Please design the spring that joins one blade of an RJ45 plug to a circuit board. Each jack has four, so 8,000,000 a year.

All positions are from the jack's face (x back) and underside (z up).
- The plug enters from the front above z 8.3 and stops at x 8.5. Its blades sit in slots 0.51 to 0.61 wide. IEC 60603-7 asks for a contact 0.45 to 0.50 wide, at 13 to 24° when mated, and we want at least 1 N.
- The free end rests under a stop at x 11.2, z 11.04.
- Board: top z 5.4, 0.8 thick, front edge x 6.3, with a 0.8 hole at x 11.3 for soldering.
- A plastic carrier from x 6.8 to 11.6 has a 0.43 groove. Its floor rises rearward at 23° from z 5.81 at x 6.8.
- Housing: front wall ends at x 1.3, floor at z 3.9.

It must last 1,000 matings indoors.

An arm that points forward would meet the plug with its free end. This one starts at the board, runs forward, turns through a hairpin and slopes back up at 23°, so the blade slides onto it and presses it down.

It is formed from phosphor bronze spring wire, 0.45 wide and 0.55 deep, with gold on nickel for the matings. The width is the standard's lower limit, which leaves room for plating and runs free in a 0.51 slot.

- The arm is 9.5 long and ends at the stop.
- The hairpin's inside radius is 1.0, or 1.8 wire depths. Its front is at x 1.5, 0.2 behind the wall.
- The leg lies on the groove's floor, parallel to the arm once the stop holds that down.
- The tail drops through the board and stands 0.4 below it for solder. The wire's diagonal of 0.71 passes the 0.8 hole.

The model shows the spring's free shape. An arm formed parallel to the leg would just touch the stop and have no preload, so this one opens 2° further, to 25°. The stop holds it down at 23°, which adds about 0.5 N at the blade.

With that preload, force is estimated at 1 to 2 N and must be tested, as must the hairpin's stress with a high blade.

The model, in CadQuery:

```python
"""Long contact in its free shape, its leg lying level, with its origin at the hairpin's centre.

In the jack that centre is at x 3.05, z 5.9, the leg rises rearward at 23 degrees and the stop holds the arm down to the same.
"""

from math import cos, radians, sin
import cadquery as cq

BOARD_Z = 4.6
TAIL = 0.4
WIRE = 0.55
WIRE_R = 0.05
WIRE_W = 0.45  # RJ45 contact width to IEC 60603-7, 0.45 to 0.5 with its plating: it runs free in the plug's slots
BEND_R, BEND_X, BEND_Z = 1 + WIRE / 2, 3.05, 5.9
ARM_L = 9.5
ARM_ANGLE = 23
ARM_PRELOAD = 2  # the free arm opens this much further than the stop lets it
LONG_X = 11.3
RAKE = radians(ARM_ANGLE)


def contact_runs(tail_x):
    """The straight lengths of a contact's leg and tail."""
    leg = (tail_x - BEND_X - BEND_R * (1 + 2 * sin(RAKE))) / cos(RAKE)
    return leg, BEND_Z - 2 * BEND_R * cos(RAKE) + leg * sin(RAKE) - BOARD_Z + TAIL


tail_x = LONG_X

leg_l, tail_l = contact_runs(tail_x)
knee_mid = radians((90 - ARM_ANGLE) / 2)
opening = radians(ARM_PRELOAD)
arm_root = (-BEND_R * sin(opening), BEND_R * cos(opening))
arm_tip = (arm_root[0] + ARM_L * cos(opening), arm_root[1] + ARM_L * sin(opening))

path = (
    cq.Workplane("XZ")
    .moveTo(*arm_tip)
    .lineTo(*arm_root)
    .threePointArc((-BEND_R, 0), (0, -BEND_R))  # hairpin
    .lineTo(leg_l, -BEND_R)
    .threePointArc(  # knee
        (leg_l + BEND_R * cos(knee_mid), -2 * BEND_R + BEND_R * sin(knee_mid)),
        (leg_l + BEND_R * cos(RAKE), -2 * BEND_R - BEND_R * sin(RAKE)),
    )
    .polarLine(tail_l, -90 - ARM_ANGLE)
    .wire()
)

section = cq.Sketch().rect(WIRE_W, WIRE).vertices().fillet(WIRE_R).reset()

spring = (
    cq.Workplane(cq.Plane(origin=(arm_tip[0], 0, arm_tip[1]), xDir=(0, 1, 0), normal=(cos(opening), 0, sin(opening))))
    .placeSketch(section)
    .sweep(path)
)

result = spring
```
